Two halves of an oval counter surround are drawn together by an M5 × 25 screw at each end of their seam, and this lug holds the thread. It is welded to the outside of a sheet aluminium wall of 200 mm radius. From the seam plane, the wall's face and the counter, the screw's axis lies 7 mm out and 18 mm up, square to the seam; 12 mm of the screw comes through from the opposite lug. Nine degrees from the seam the lug must run into a foot strip of wedge section, 14 mm wide and 18 mm high, with a 2 mm outer edge. It is in full view of guests and wiped daily. We use 80 a year.

The screw's axis is level with the top of the foot strip, so the strip's section cannot hold it. The lug therefore lets that section swell by 18 mm towards the seam, to 36 mm high, in a smooth wave that dies out at the strip. This gives the thread about 4 mm of metal on each side at the seam. The lug's crest is 3.5 mm wide and the strip's only 2 mm, so where they meet the lug's slope stands up to 1.2 mm proud at the top. The weld there must be ground to a smooth blend, or dirt will lodge at the step. The model still lacks this blend.

Such a shape is slow to mill from solid and too few are needed for a die, so it is sand cast in A356, which also welds to the wall. The sides have about 1° of draft.

Only the seam face is machined, and the M5 thread is tapped from it, 14 mm deep. The screw uses 12 mm of that, which is more than two diameters. The drill's point ends about 17 mm in. If the wave fell from the seam on, the drill would break out through the flank about 15 mm in, and a thread tapped right through would leave an open mouth in the slope, about 8 mm long and 5 mm wide, which guests see and a cloth can't clean. The crest therefore stays level for the first 3°, about 11 mm, and only then falls. This keeps the hole blind, with nearly 3 mm of metal round its end. The wave is steeper for it, but its foot still has a radius of about 5 mm, which a cloth can follow. The opposite lug falls from the seam on, but has the same section there, so the two meet flush.

CAD program (build123d, mm):

```python
"""Tapped surround lug.

The origin is the centre of the wall's curve, level with the counter. The seam plane is y = 0, and the wall's face lies 200 mm out toward -x.
"""

import math
from collections import namedtuple
from build123d import *

Holes = namedtuple("Holes", "name places d depth kind clear", defaults=("plain", None))  # kind: plain, tapped, fine, reamed, sunk; clear: counterbore (d, height) above the place


def right(x=0, y=0, z=0):
    return Pos(x, y, z) * Rot(90, 0, 0)


def polar(r, angle, x=0, y=0):
    return x + r * math.cos(math.radians(angle)), y + r * math.sin(math.radians(angle))


def steps(start, *lengths):
    """Corners (r, z) of a stepped round face from start, each step a (diameter, end)."""
    ends = [start, *(end for _, end in lengths)]
    return [(d / 2, z) for (d, end), begin in zip(lengths, ends) for z in (begin, end)]


PITCH = {2.5: 0.45, 3: 0.5, 4: 0.7, 5: 0.8, 6: 1.0, 8: 1.25}
FINE_PITCH = 1.0
SURROUND_R = 200
LIP = [(0, 0), (14, 0), (14, 2), (2, 18), (0, 18)]
LUG_ANGLE = 9
LUG_HUMP = 18
LUG_LEVEL = 3  # degrees from the seam before the hump falls, so that the thread ends inside it
LUG_CREST = 3.5
LUG_X, LUG_Z = SURROUND_R + 7, 18


def spun(section):
    """The solid that a half section (r, z) sweeps about z."""
    return Solid.revolve(Face(Wire.make_polygon([(r, 0, z) for r, z in section])), 360, Axis.Z)


def thread_pitch(holes):
    return FINE_PITCH if holes.kind == "fine" else PITCH[holes.d]


def pilot_drill(holes):
    """Diameter and full depth of the drill that opens these holes."""
    if holes.kind in ("tapped", "fine"):
        return round(holes.d - thread_pitch(holes) + 0.001, 2 if holes.d < 3 else 1), holes.depth + 2 * thread_pitch(holes)
    return (round(holes.d - (0.2 if holes.d <= 13 else 0.5), 1), holes.depth + 1) if holes.kind == "reamed" else (holes.d, holes.depth)


def drill(*groups):
    """Cuts groups of holes, each with its drill point, from the piece being built."""
    tools = []
    for holes in groups:
        d, depth = pilot_drill(holes)
        wall = steps(0, (holes.d, -holes.depth), (d, -depth)) if d < holes.d else steps(0, (d, -depth))
        if holes.kind == "sunk":
            wall[0] = (d / 2, (d - holes.clear[0]) / 2)
        if holes.clear:
            wall = steps(holes.clear[1], (holes.clear[0], 0)) + wall
        tool = spun([(0, wall[0][1]), *wall, (0, -depth - 0.3 * d)])
        tools += [place * tool for place in holes.places]
    add(tools, mode=Mode.SUBTRACT)


LUG_THREAD = Holes("screw", [right(-LUG_X, 0, LUG_Z)], 5, 14, "tapped")  # blind


def lug_outside():
    """The foot strip's section (LIP) with a wider crest, rising in a wave to a level crest at the seam and running a degree past it."""
    (wide, foot), high = LIP[2], LIP[-1][1]
    sections = []
    for angle in range(-2, LUG_ANGLE + 2):
        fall = max(angle - LUG_LEVEL, 0) / (LUG_ANGLE - LUG_LEVEL)
        rise = LUG_HUMP * (1 + math.cos(math.pi * fall)) / 2
        corners = [(-1, -1), (wide, -1), (wide, foot + rise), (LUG_CREST, high + rise), (-1, high + rise)]
        sections.append(Wire.make_polygon([(*polar(SURROUND_R + out, angle), z) for out, z in corners]))
    with BuildPart() as lug:
        with BuildSketch():
            Polygon((0, 0), polar(2 * SURROUND_R, -1), polar(2 * SURROUND_R, LUG_ANGLE), align=None)
            Circle(SURROUND_R + wide - 0.1, mode=Mode.INTERSECT)
            Circle(SURROUND_R, mode=Mode.SUBTRACT)
        extrude(amount=high + LUG_HUMP + 1, taper=1.1)
        add(Solid.make_loft(sections), mode=Mode.INTERSECT)
    return lug.part


with BuildPart() as lug:
    add(lug_outside().mirror(Plane.YZ))
    split(bisect_by=Plane.XZ, keep=Keep.BOTTOM)
    drill(LUG_THREAD)

result = lug.part
```
